A 90 mm bearing sits in an aluminium gear case with its outer ring flush with the case face, and this part keeps it from coming out toward the motor. Taking that face and the shaft axis as datum, the ring's side face runs from 77 to 90 mm diameter, and the shaft inside is 58 mm. The case offers three through holes of 6.6 mm on a 53 mm radius, 120° apart and 25 mm long, reached only from the gear side, because the rotor covers the other. Motor windings begin at 77 mm radius. The thrust is 8.6 kN in hot oil, reversing as the car brakes; yearly need is 150,000.

The rotor blocks any spanner on the motor side, so the part has to be its own nut: three M6 threads take long screws pushed through from the gear side.

I make it a flat plate of S235, 6 mm thick, which gives each thread one diameter of engagement. Each screw carries 8.6/3 = 2.9 kN of thrust.

The 81 mm bore leaves a band of a few millimetres bearing on the outer ring and stays clear of the inner ring and shaft. The body is 104 mm across. Only three round ears of 9 mm radius reach out to the screws, to 62 mm radius, well inside the windings.

A flat outline with one thickness can be blanked and pierced in one stroke. Fine blanking keeps the faces flat; the threads are then drilled and tapped in a jig.

CAD program (build123d, mm):

```python
"""Bearing retainer."""

import math
from functools import cache
from build123d import *

def polar(radius, angle, about=(0, 0)):
    return about[0] + radius * math.cos(math.radians(angle)), about[1] + radius * math.sin(math.radians(angle))


def circle_of(radius, count, first=0, about=(0, 0)):
    return [polar(radius, first + 360 * k / count, about) for k in range(count)]


AXIS = (0, 0)
MID_BEARING = (50, 90, 20)
RETAINER, RETAINER_SCREWS, MID_SHOULDER_D = 6, circle_of(53, 3, 90), 81


def disc(radius, at=AXIS):
    return Face(Wire.make_circle(radius, Plane(origin=(*at, 0))))


def grown(face, by):
    return Face(face.outer_wire().offset_2d(by))


def region(faces, less=()):
    with BuildSketch() as sketch:
        add(list(faces))
        if less:
            add(list(less), mode=Mode.SUBTRACT)
    return sketch.faces()


def blended(faces, radius):
    """Faces merged into one, with the nooks between them rounded."""
    return grown(grown(region(faces)[0], radius), -radius)


def prism(face, foot, tip, draft=0, edge=0, true_at=None):
    """A face drawn from level foot to level tip. It narrows toward the tip by draft, where its edge may be rounded,
    and has the face's size at the tip, or at level true_at."""
    way = Vector(0, 0, math.copysign(1, tip - foot))
    solid = Solid.extrude(face.translate((0, 0, foot)), (0, 0, tip - foot))
    if draft:
        sides = solid.faces().filter_by(Plane.XY, reverse=True)
        solid = solid.draft(sides, Plane((0, 0, tip if true_at is None else true_at), z_dir=way), draft)
    if edge:
        solid = solid.fillet(edge, solid.faces().filter_by(Plane.XY).sort_by(Axis((0, 0, 0), way))[-1].edges())
    return solid


def listed(*items):
    return [one for item in items for one in (item if isinstance(item, list) else [item])]


def pad(faces, foot, tip, draft=0, edge=0, on=Plane.XY):
    """Bosses, ribs or plates that have the faces' size at their tip."""
    return [prism(face, foot, tip, draft, edge).move(on.location) for face in listed(faces)]


def pocket(faces, mouth, floor, draft=0, edge=0, on=Plane.XY):
    """Pockets that have the faces' size at their mouth."""
    return [prism(face, mouth, floor, draft, edge, true_at=mouth).move(on.location) for face in listed(faces)]


def holes(places, diameter, mouth, floor, on=Plane.XY):
    return pocket([disc(diameter / 2, place) for place in places], mouth, floor, on=on)


def join(*features):
    add(listed(*features))


def cut(*features):
    add(listed(*features), mode=Mode.SUBTRACT)


@cache
def make_bearing_retainer():
    with BuildPart() as retainer:
        join(pad(blended([disc(MID_BEARING[1] / 2 + 7), *(disc(9, screw) for screw in RETAINER_SCREWS)], 6), 0, RETAINER))
        cut(holes([AXIS], MID_SHOULDER_D, 0, RETAINER), holes(RETAINER_SCREWS, 6, 0, RETAINER))
    return retainer.part


result = make_bearing_retainer()
```
